- Keeps a rotary table from lifting off its body: it sits between the iron body and a steel nut that turns with the table.
- Datum: the ceiling of an 84 mm recess, 25 mm deep, in the body's underside. A 55 mm bore opens through it.
- The table's journal, 54.98 mm, comes down through that bore and ends in a shoulder 2 mm below the ceiling. An M50 thread follows, down to 17 mm.
- The nut is 76 mm across and 14 mm thick. It sets 0.02 mm of end play and must have travel left to take up wear.
- Pull: 1.2 kN, from 1,250 N of upright work 130 mm from the journal's middle, held against a land of 140 mm radius.
- Little more than one turn a minute. The journal's oil seal lies above, so no oil feed reaches this place.
- Yearly need: 600.

The ring rubs slowly between iron and steel with no oil feed, so it is phosphor bronze, turned from bar.

Its thickness follows from the journal's shoulder, 2 mm below the ceiling. With a 2 mm ring the nut would already sit on that shoulder, with no travel left. At 3 mm the nut stops 1 mm short of it, and that millimetre is the travel for taking up wear. A thicker ring would push the nut past the end of its thread.

The 55.1 mm bore slides over the journal with 0.12 mm of play. The outside matches the nut at 76 mm and stays 4 mm clear of the recess wall all round. Inside the 0.5 mm edge chamfers the contact face is about 2,030 mm², so 1.2 kN gives 0.6 MPa on average.

CAD program (OpenSCAD, mm):

```openscad
// Thrust ring.

$fn = 192;

EDGE = 0.5;
SLIP = 0.1;
JOURNAL_D = 55;
TABLE_NUT_D = 76;
WASHER_H = 3;

// Half a turned section, with its outer corners chamfered.
module ring_section(bore, d, h, lower = EDGE, upper = EDGE) {
    polygon([
        [bore / 2, 0],
        [d / 2 - lower, 0],
        [d / 2, lower],
        [d / 2, h - upper],
        [d / 2 - upper, h],
        [bore / 2, h]
    ]);
}

rotate_extrude()
    ring_section(JOURNAL_D + SLIP, TABLE_NUT_D, WASHER_H);
```
